- Holds the leads of a robot's harness in a band clamp, so that they neither slide nor turn there while the free length beyond twists by up to 168.5° each way.
- The clamp closes to a 57 mm bore and its band is 15 mm wide. Two grips sit side by side in it.
- Passing through, parallel to the bore: one laid-up bundle of 27 mm, two leads of 11 mm, two of 5.5 mm and two of 4.5 mm.
- The leads arrive finished, with a plug at one end and loose crimped contacts at the other. Neither end may be dragged through a tight hole.
- Sheaths are polyurethane and must not be cut or pinched.
- Grease and oil mist, 0 to 40 °C.
- Yearly need: 600.

Since neither end may be dragged through a tight hole, every lead has to enter from the side. I make the grip a rubber disc with seven holes, each opened to the rim by a 0.8 mm slit. The holes match the leads.

The disc is 58 mm across and the clamp closes to 57. That takes 3.1 mm off the circumference. The seven slits offer 5.6 mm, so they draw together and the holes tighten on the leads.

The 27 mm bundle sits 12 mm off centre, which leaves room for the six single leads round the rest of the disc. At least 3.3 mm of rubber remains between any hole and the rim, and about 3.5 mm between neighbouring holes.

Each disc is 8 mm thick, so a pair fills the 15 mm band and stands out slightly. NBR withstands the grease. A plain water jet, without abrasive, cuts holes and slits from sheet in one pass and needs no die for 600 pieces. A laser would char the walls of the holes at this thickness, and burning NBR gives off hydrogen cyanide.

The part in build123d (millimetres):

```python
"""Cable grip. The finished leads are pressed in from the side, through the slits; the clamp closes the holes on them."""

import math
from dataclasses import dataclass
from build123d import *

DRILL_POINT = 0.3  # length of a 118 degree point, in diameters


def polar(radius, angle, about=(0, 0)):
    return (about[0] + radius * math.cos(math.radians(angle)), about[1] + radius * math.sin(math.radians(angle)))


def point(up, level, spot=(0, 0)):
    """The point at that level along the axis `up`; spot holds the two other coordinates, in the order x, y, z."""
    a, b = spot
    return Vector({"X": (level, a, b), "Y": (a, level, b), "Z": (a, b, level)}[up[-1]])


def way(up):
    return point(up, -1 if up[0] == "-" else 1)


def facing(up, level, spot=(0, 0), turn=0):
    """The place of a part that stands at that point with its z along `up`."""
    return Plane(point(up, level, spot), x_dir=point(up, 0, polar(1, turn)), z_dir=way(up)).location


@dataclass(frozen=True)
class Motor:
    """A catalogue AC servo motor: flange face at z = 0, shaft toward +z, sockets toward +x."""

    name: str
    frame: float
    pilot: float
    pcd: float
    screw: float
    flange: float
    shaft: tuple  # diameter, length, height of its collar, key width, key length, thread in its end
    lengths: tuple  # from the flange to the ends of stator, brake and encoder
    cap: float
    sockets: tuple  # use, distance behind the flange, the plug that fits
    grams: tuple  # stator, rotor, brake, encoder


GROOVE_WIDTH = 3.2
BIG = Motor("AC servo motor 130 frame 2.5 kW 15 N m up to 3000 rpm, with shaft seal, 24 V brake, thermal protector and 23-bit absolute encoder", 130, 110, 145, 8, 12,
            (22, 55, 6, 6, 36, 8), (135, 176, 203), 88, (("power", 105, "Power plug"), ("brake", 155, "Brake plug"), ("encoder", 192, "Encoder plug")), (6900, 2700, 1700, 400))
MID = Motor("AC servo motor 110 frame 1.5 kW 4.8 N m up to 4500 rpm, with shaft seal, 24 V brake, thermal protector and 23-bit absolute encoder", 110, 95, 130, 8, 10,
            (19, 55, 6, 6, 36, 6), (114, 151, 179), 70, (("power", 96, "Power plug"), ("brake", 134, "Brake plug"), ("encoder", 168, "Encoder plug")), (3800, 1400, 1000, 300))
SMALL = Motor("AC servo motor 60 frame 400 W 1.27 N m up to 6000 rpm, with 24 V brake, thermal protector and 23-bit absolute encoder", 60, 50, 70, 4, 7,
              (14, 25, 7.5, 5, 14, 5), (70, 100, 126), 54, (("power", 58, "Wrist power plug"), ("encoder", 115, "Wrist encoder plug")), (800, 330, 400, 120))
LEAD = {"power": {BIG: 11, MID: 8, SMALL: 6.5}, "brake": {BIG: 4.5, MID: 4.5}, "encoder": {BIG: 5.5, MID: 5.5, SMALL: 5.5}}
CABLE_GRIP = (58, 8)
GRIP_SLIT = 0.8
BUNDLE = 27
BUNDLE_AT = (0, 12)
LEAD_AT = {("waist", "power"): (18, -9), ("waist", "brake"): (23, 2), ("waist", "encoder"): (20, 10),
           ("shoulder", "power"): (-16, -12), ("shoulder", "brake"): (-4, -19), ("shoulder", "encoder"): (6, -20)}


def outline(points):
    """A polygon; a third number at a point rounds that corner."""
    with BuildSketch() as sketch:
        Polygon(*[p[:2] for p in points], align=None)
        for x, y, *radius in points:
            if radius and radius[0]:
                fillet(sketch.vertices().sort_by_distance((x, y, 0))[0], radius[0])
    return sketch.sketch


def spin(points, axis="Z", spot=(0, 0), mode=Mode.ADD):
    """Revolves points (radius, level along the axis) about the axis through spot."""
    origin, out, along = point(axis, 0, spot), point(axis, 0, (1, 0)), point(axis, 1)
    return revolve(Plane(origin, x_dir=out, z_dir=out.cross(along)) * outline(points), Axis(origin, along), mode=mode)


def hole_section(h):
    """Half of one hole: radius, and height above its level."""
    r = h.d / 2
    if h.kind == "pad":
        return [(0, 0), (r, 0), (r, h.depth), (0, h.depth)]
    if h.kind == "groove":
        return [(r + side * GROOVE_WIDTH / 2, z) for side, z in ((-1, 0), (1, 0), (1, -h.depth), (-1, -h.depth))]
    if h.head:
        mouth = [(0, h.head[1]), (h.head[0] / 2, h.head[1]), (h.head[0] / 2, 0), (r, 0)]
    else:
        mouth = [(0, 0), (r + h.lead, 0), (r, -h.lead)] if h.lead else [(0, 0.5), (r, 0.5)]
    if h.through or h.kind in ("bore", "recess"):
        floor = -h.depth - 0.5 * h.through
        return mouth + [(r, floor), (0, floor)]
    pilot = (h.d - {"tap": h.pitch, "ream": 0.2}.get(h.kind, 0)) / 2
    return mouth + [(r, -h.depth), (pilot, -h.depth)] * (pilot < r) + [(pilot, -h.drilled), (0, -h.drilled - 2 * DRILL_POINT * pilot)]


def machine(*features, at=Location()):
    """Cuts these holes, bores and pads from the piece that is being built."""
    for h in features:
        with BuildPart() as tool:
            spin(hole_section(h))
        with Locations(*[at * facing(h.up, h.level, spot) for spot in h.spots]):
            add(tool.part, mode=Mode.SUBTRACT)


def plate(blank, thickness, *holes):
    with BuildPart() as piece:
        extrude(blank, amount=thickness)
        machine(*holes)
    return piece.part


with BuildSketch() as blank:
    Circle(CABLE_GRIP[0] / 2)
    for d, (x, y) in [(BUNDLE, BUNDLE_AT)] + [(LEAD[use][BIG], spot) for (_, use), spot in LEAD_AT.items()]:
        with Locations(Location((x, y), math.degrees(math.atan2(y, x)))):
            Circle(d / 2, mode=Mode.SUBTRACT)
            Rectangle(CABLE_GRIP[0] / 2, GRIP_SLIT, align=(Align.MIN, Align.CENTER), mode=Mode.SUBTRACT)

result = plate(blank.sketch, CABLE_GRIP[1])
```
